Under each side of a vacuum oven's thin base pan, one part carries two casters and takes the weight of the hot chamber. Datum: the front caster's axis; distances run to the back.

1. Casters at 0 and 602 mm, each with a 73 mm square plate and four 7 mm holes on a 58 mm square.
2. Chamber feet above at 125 and 339 mm, 14.5 mm nearer the oven's middle than the casters. Each presses down with 550 N.
3. Through each foot's place passes a 14 mm sleeve that needs 5 mm free all round.
4. Below each foot a guide plate, 40 × 86 mm, is fixed by two 11 mm holes, 58 mm apart along the part. It is adjusted, then tightened from below.
5. At most 20 mm between the pan and the caster plates. The part is welded under the pan before coating.
6. Indoor use, wet wiping. 600 a year, for left and right sides.

The part is a beam on two casters, 602 mm apart, with two loads between them. I use flat bar, 75 × 16 × 680 mm, in S235: sawn, drilled and tapped, with no welding of its own.

The worst section is at the rear foot, where the sleeve's 24 mm hole leaves 51 mm of width. The moment there is 111 N·m, so the stress is 51 MPa. A 10 mm bar would see 131 MPa before any bump on the wheels, and would sag up to four times as much.

The 75 mm width covers the caster plate, and the length runs just past both plates. The eight caster holes and four guide holes are tapped M6 right through, so everything bolts on from below without nuts. Through threads also let the same bar, turned over, serve the other side. Powder coating protects it.

CAD program (CadQuery, mm):

```python
"""Runner. Takes two casters and two guides below, and two of the chamber's feet above"""

import cadquery as cq

BOTH = (-1, 1)


def row(pitch, count):
    """So many places at this pitch, evenly about 0."""
    return [pitch * (k - (count - 1) / 2) for k in range(count)]


CASTER_H = 82
PLINTH_Z = 100
BASE_T = 2
RUNNER_W, RUNNER_L, RUNNER_T = 75, 680, PLINTH_Z - BASE_T - CASTER_H
CASTER_X = 351
CASTER_YS = (80, 682)
CASTER_HOLES = 58
CHAMBER = 600
WALL = 4
OUTER = CHAMBER / 2 + WALL
RIB_H = 65
RIB_PITCH = 214
RIB_MID_Y = 312
SLEEVE_D = 14
FOOT_ROOM = 5
GUIDE_BOLTS_APART = 58
FOOT_HOLE = SLEEVE_D + 2 * FOOT_ROOM
FOOT_X = OUTER + RIB_H / 2
RUNNER_Y = sum(CASTER_YS) / 2

# Places on the runner, from its centre
CASTERS = [(0, y - RUNNER_Y) for y in CASTER_YS]
CASTER_BOLTS = [(x + s * CASTER_HOLES / 2, y + t * CASTER_HOLES / 2) for x, y in CASTERS for s in BOTH for t in BOTH]
RIB_YS = [RIB_MID_Y + s * RIB_PITCH / 2 for s in BOTH]
FEET = [(FOOT_X - CASTER_X, y - RUNNER_Y) for y in RIB_YS]
GUIDE_BOLTS = [(x, y + dy) for x, y in FEET for dy in row(GUIDE_BOLTS_APART, 2)]


result = (
    cq.Workplane("XY")
    .box(RUNNER_W, RUNNER_L, RUNNER_T)
    .faces(">Z")
    .workplane()
    .pushPoints(CASTER_BOLTS)
    .hole(6)
    .pushPoints(GUIDE_BOLTS)
    .hole(6)
    .pushPoints(FEET)
    .hole(FOOT_HOLE)
)
```
